Every cart needs a permanent plate that states its payload, mass and serial number. It sits on the outside of a painted steel side panel, where it gets dust, oily hands and the occasional wipe with solvent.

The panel is 3 mm thick and has four 3.3 mm holes at the corners of a rectangle 134 mm wide and 84 mm high. They take 3.2 mm blind rivets with heads of 6.7 mm. A printed field of 120 x 70 mm goes in the middle, clear of the rivet heads. Keep the plate within 170 x 120 mm, with no sharp corners to catch a sleeve. It carries no load. We need 60 a year.

The plate must stay readable and not rust round its edges, so I use bare 5052-H32 aluminium, which needs no coating. At 0.91 mm it lies flat under four rivets and is easily cut by laser.

The outline follows from the rivets. I leave 8 mm from each hole's centre to the edges, about two and a half hole diameters, which gives 150 x 100 mm. Between the rivet heads there is room for 127 x 77 mm, so the printed field fits with more than 3 mm on every side.

The holes are 3.3 mm, the same as the panel's, so one rivet passes both without forcing. Corners are rounded to 3 mm for the sake of sleeves and cleaning rags.

The model, in build123d:

```python
"""Rating plate."""

from build123d import *

RATING_W = 150
RATING_H = 100
RATING_T = 0.91
RIVET_INSET = 8
RIVET_HOLE = 3.3


def grid(across, up):
    """The places of a screw pattern about its middle; a pitch of 0 leaves one row."""
    return [(x, y) for x in sorted({-across / 2, across / 2}) for y in sorted({-up / 2, up / 2})]


RIVETS = grid(RATING_W - 2 * RIVET_INSET, RATING_H - 2 * RIVET_INSET)
width = RATING_W
height = RATING_H
thick = RATING_T
corner = 3
holes = [(RIVET_HOLE, RIVETS)]

with BuildPart() as plate:
    with BuildSketch():
        RectangleRounded(width, height, corner) if corner else Rectangle(width, height)
        for d, places in holes:
            with Locations(*places):
                Circle(d / 2, mode=Mode.SUBTRACT)
    extrude(amount=thick)

result = plate.part
```
